In a ball feeder, a gearmotor turns this shaft, which drives a belt pulley and a bevel gear. The gear's mate turns a vertical rod above.

Datum: where the rod's axis crosses the shaft's; plus is toward the motor.

- Motor: 6 mm shaft with a flat 2.5 mm from its axis, reaching from the gearbox face at +30 to +15. Its own bearings may carry this end.
- Motor-side frame plate: inner face at +28, 14 mm hole.
- Ball bearing, 6 mm bore, from −27 to −32.
- Bevel gear, 6 mm bore, against the bearing's inner side, with a 2 mm cross pin at −19.
- Pulley, 6 mm bore, from −34.5 to −54.5, with an M4 set screw at −50.5.
- The mating gear's teeth come within 7.4 mm of the shaft's axis at +8.8, and 10.4 at +12.5.
- Jam torque 1.1 N m; belt pull 100 N, 11 mm outside the bearing's middle.
- 1,500 a year.

Borrowing the gearmotor's bearings saves a coupling and a second bearing: the shaft's thick end is itself a socket for the motor's shaft. It is 14 mm across, bored 6 mm and 14 deep, with an M4 set screw at +21 on the motor's flat. It ends at +27, 1 mm short of the frame plate.

The socket starts at +14, beyond the mating gear's teeth. Under them, from +8, the shaft is a 10 mm neck, which clears the nearest tooth by 2.4 mm; carrying the 14 mm on would leave 0.4. The rest is 5.97 mm, so gear, bearing and pulley slip on from one end. A flat 10 mm long takes the pulley's screw.

At the pin's hole, the weakest section, the belt bends the shaft with about 0.9 N m, or 100 MPa, and the jam torque adds 37 MPa of shear. Free-cutting steel carries that, and the part is turned from bar, then milled and cross-drilled.

The model, in CadQuery:

```python
"""Countershaft."""

import cadquery as cq

BOND = 0.03
FLAT_DEPTH, FLAT_L = 0.5, 10  # under a set screw; all set screws go in with thread-locker
SHAFT_D = 6
MITRE_PIN = 19


def spin(profile):
    """Revolves a profile of (radius, z) about the z axis."""
    return cq.Workplane("XZ").polyline(profile).close().revolve(360, (0, 0), (0, 1))


def journal(d, end):
    """A shaft's end toward -z: pulley and bearing slip on, and the bearing's ring is set in retaining compound."""
    r = (d - BOND) / 2
    return [(0, end), (r - 0.5, end), (r, end + 0.5)]


def screw_flat(body, d, end, way):
    """Cuts the flat for a set screw, toward -y, from a shaft's end along 'way'."""
    flat = (
        cq.Workplane("XY", origin=(0, 0, end))
        .center(0, (FLAT_DEPTH - d / 2 - d) / 2)
        .rect(2 * d, d / 2 + FLAT_DEPTH)
        .extrude(way * FLAT_L)
    )
    return body.cut(flat)


COUNTER_ENDS, COUPLING = (-55, 27), (14, 14, 14, 21)  # coupling: diameter, where it begins, depth of its bore, place of the set screw
COUPLING_NECK = (10, 8)  # under the mating gear: diameter, where it begins

r, (d, start, depth, screw), (neck, root), (left, right) = (SHAFT_D - BOND) / 2, COUPLING, COUPLING_NECK, COUNTER_ENDS

part = spin([*journal(SHAFT_D, left), (r, root), (neck / 2 - 0.5, root), (neck / 2, root + 0.5), (neck / 2, start), (d / 2 - 0.5, start), (d / 2, start + 0.5),
             (d / 2, right - 0.5), (d / 2 - 0.5, right), (0, right)])
part = part.cut(spin([(0, right), (SHAFT_D / 2, right), (SHAFT_D / 2, right - depth), (0, right - depth - 1.8)]))
part = part.cut(cq.Workplane("XZ", origin=(0, 0, screw)).circle(4 / 2).extrude(-d / 2))  # M4
part = part.cut(cq.Workplane("XZ", origin=(0, 0, -MITRE_PIN)).circle(2 / 2).extrude(10, both=True))
part = screw_flat(part, SHAFT_D, left, 1)

result = part
```
